Streamlines the front of a thruster hub and covers what turns there.

- Datum: the hub's front face, 55 mm across; distances are forward from it.
- On the axis a collar 18 mm across and a shaft end turn; they reach 11 mm forward.
- An 8 mm cable leaves the hub's face 14.5 mm off the axis, heading forward, and bends outward from there at a radius of 26 mm.
- Fixing points: two M3 threads, 5 mm behind the face, on a 31 mm circle, 90° to either side of the cable.
- A guard ring stands across the axis 49 mm ahead.
- Water comes at up to 5 m/s, about 30 N on the whole face, with weed and silt. The inside is flooded.
- We need 240 a year.

With 49 mm free ahead, the cone can be 44 mm long and full-sided, starting flush with the 55 mm hub. I sinter it in PA12 with a wall of 3 mm at rim and tip and about 2.7 mm between them. The 30 N of water pressure is small for that, and the inside is flooded, so no depth pressure acts on it.

Two bosses, 10 mm deep, stand on the M3 circle. They begin 12 mm off the axis and so clear the turning collar by 3 mm. Their 3.4 mm holes open forward into 6.5 mm wells through the skin, so that the screw heads lie sunk and a straight key reaches them.

For the cable, a slot 11 mm wide is cut from 9 mm off the axis out through the side. It leaves 1.5 mm on each side of the cable, whose free end is passed through it before the cone is pushed on. The slot stops 8 mm short of the hub, so the rim there stays a closed ring.

CAD program (CadQuery, mm):

```python
"""Nose cone. The hub's front face is z = -8, forward is -z, and the cable leaves on the +x side."""

import math
import cadquery as cq

HUB_D = 55
BASE_FRONT = -8
FLANGE_PCD = 31
CONE_SCREW_ANGLES = (90, 270)
CONE_SEAT = -18


def polar(r, degrees):
    return r * math.cos(math.radians(degrees)), r * math.sin(math.radians(degrees))


def holes(places, d, z0, z1):
    return cq.Workplane("XY", origin=(0, 0, z0)).pushPoints(places).circle(d / 2).extrude(z1 - z0)


CONE_SCREWS = [polar(FLANGE_PCD / 2, a) for a in CONE_SCREW_ANGLES]


def ogive(r, z0, z1):
    """A cone with a full, rounded side, from radius r at z0 to its tip at z1."""
    return (
        cq.Workplane("XZ")
        .moveTo(r, z0)
        .spline(
            [(0.74 * r, z0 + 0.58 * (z1 - z0)), (0.12 * r, z1)],
            tangents=[(0, z1 - z0), (-r, 0.3 * (z1 - z0))],
            includeCurrent=True,
        )
        .lineTo(0, z1)
        .lineTo(0, z0)
        .close()
        .revolve(360, (0, 0, 0), (0, 1, 0))
    )


cone = ogive(HUB_D / 2, BASE_FRONT, BASE_FRONT - 44).cut(ogive(HUB_D / 2 - 3, BASE_FRONT, BASE_FRONT - 41))
for a in CONE_SCREW_ANGLES:
    lug = (
        cq.Workplane("XY", origin=(FLANGE_PCD / 2 + 3.5, 0, CONE_SEAT))
        .box(14, 8, BASE_FRONT - CONE_SEAT, centered=(True, True, False))
        .rotate((0, 0, 0), (0, 0, 1), a)
    )
    cone = cone.union(lug)
cone = cone.cut(holes(CONE_SCREWS, 3.4, CONE_SEAT, BASE_FRONT))
cone = cone.cut(holes(CONE_SCREWS, 6.5, -60, CONE_SEAT))

# the motor lead leaves here
lead = (
    cq.Workplane("XY", origin=(19.5, 0, -60))
    .rect(21, 11)
    .extrude(CONE_SEAT + 2 + 60)
    .edges("|Z")
    .fillet(5)
)
cone = cone.cut(lead)

result = cone
```
